- Stops a sealant gun's plunger bar from sliding back between squeezes, and frees it when the thumb presses.
- Datum: the bar's axis, at the end face of the rear guide (9.8 mm across). The bar is a tempered steel hexagon, 6 mm across flats, flats up and down.
- A frame hook, 11.5 mm wide, catches the plate's top 12.5 mm above the axis and 2 mm behind the datum. The metal above it starts at 14.4 mm.
- A spring, 11.6 mm outside, pushes the plate backward.
- Pressed forward, the plate stops square against the guide's end.
- The grip reaches the datum plane 32 mm below the axis.
- With the bar fully forward, its bent tail starts 5.5 mm behind the datum.
- Holds 550 N over 85,000 squeezes, 900 N at times; must grip at a friction of 0.1.
- Thumb force wanted: 50 N at most.
- 300,000 a year, for damp sites.

Caught at the top and pushed back by the spring, the plate leans until its hole bites. With 2 mm of thickness and 6.15 mm between the biting flats, that happens at 3.9°. It locks from a friction of 2.41 / (2 × 12.5) = 0.096. Forward travel straightens the plate, so the bar slips through.

The hole is 7.1 mm wide with 1.8 mm corner radii, since only its upper and lower flats work and sharp corners would crack. The plate is 16 mm wide there, leaving 4.45 mm on each side.

A rounded tail runs to 22 mm below the axis for the thumb. The thumb presses the back, where a sharp hardened edge would dig in, so the outer edge is rounded by 0.4 mm at the back as well as the front. Only the top 2.5 mm of the back edge stays square, for the hook. The rounding ends there and not beside the hole, where the plate is loaded hardest and the step at its end could start a crack. Against 550 N the thumb is estimated to need 80 to 120 N, which misses the 50 N. Even a tail reaching the grip would save less than a quarter.

C45 is stamped with its outer edges coined round, then shaved, hardened, zinc plated and baked at about 200 °C within four hours, since hydrogen from the plating can crack hardened steel under load; the biting edges stay square.

CAD program (OpenSCAD, mm):

```openscad
/*
Release plate, lying flat: x runs across, y up, z backward.

The origin is on the bar's axis at mid-thickness, 1 mm behind the brief's datum when the plate is pressed square.
*/

$fn = 96;

EDGE_R = 0.4;  // rounding of the outer edges, front and back
HOOK_LAND = 2.5;  // down from the top, the back edge stays square for the hook
LOCK_AF = 6.15;  // the shaved hole, between its biting flats; it locks on the bar from a friction of 0.1
// only the upper and lower flats bite, so the hole clears the bar's corners with round ones, from which no crack starts
LOCK_W = 7.1;
LOCK_R = 1.8;
RELEASE_T = 2;
RELEASE_W = 16;
RELEASE_TOP = 12.5;
RELEASE_BOTTOM = -22;
RELEASE_EDGE = [[6, RELEASE_TOP, 1.5], [RELEASE_W / 2, 7, 10], [RELEASE_W / 2, -3, 30], [6, RELEASE_BOTTOM, 6]];  // x, y, radius

ARC_STEPS = 24;  // facets per rounded corner

function both_sides(edge) = concat(
    edge,
    [for (i = [len(edge) - 1 : -1 : 0]) [-edge[i][0], edge[i][1], edge[i][2]]]
);

function xy(corner) = [corner[0], corner[1]];
function unit(v) = v / norm(v);

// Arc of radius r in the corner p, clockwise from the side of a to the side of b
function corner_arc(a, p, b, r) =
    let (
        u = unit(a - p),
        v = unit(b - p),
        half = acos(u * v) / 2,
        inward = unit(u + v),
        centre = p + inward * r / sin(half),
        middle = atan2(-inward[1], -inward[0]),
        sweep = 180 - 2 * half
    )
    [for (i = [0 : ARC_STEPS])
        let (angle = middle + sweep * (0.5 - i / ARC_STEPS))
        centre + r * [cos(angle), sin(angle)]];

corners = both_sides(RELEASE_EDGE);
thickness = RELEASE_T;

module outline() {
    n = len(corners);
    polygon([
        for (i = [0 : n - 1])
            each corner_arc(
                xy(corners[(i + n - 1) % n]),
                xy(corners[i]),
                xy(corners[(i + 1) % n]),
                corners[i][2]
            )
    ]);
}

// The outline is convex, so a hull of ever thicker and smaller slabs rounds its edges
module rounded_plate() {
    hull()
        for (a = [0 : 7.5 : 90])
            linear_extrude(thickness - 2 * EDGE_R * (1 - sin(a)), center = true)
                offset(delta = -EDGE_R * (1 - cos(a)))
                    outline();
}

module plate() {
    rounded_plate();

    // The thumb presses the back, which is rounded too, but for the square top
    linear_extrude(thickness / 2)
        intersection() {
            outline();
            translate([-RELEASE_W, RELEASE_TOP - HOOK_LAND])
                square([2 * RELEASE_W, 2 * HOOK_LAND]);
        }
}

module hole() {
    linear_extrude(2 * thickness, center = true)
        offset(r = LOCK_R)
            square([LOCK_W - 2 * LOCK_R, LOCK_AF - 2 * LOCK_R], center = true);
}

difference() {
    plate();
    hole();
}
```
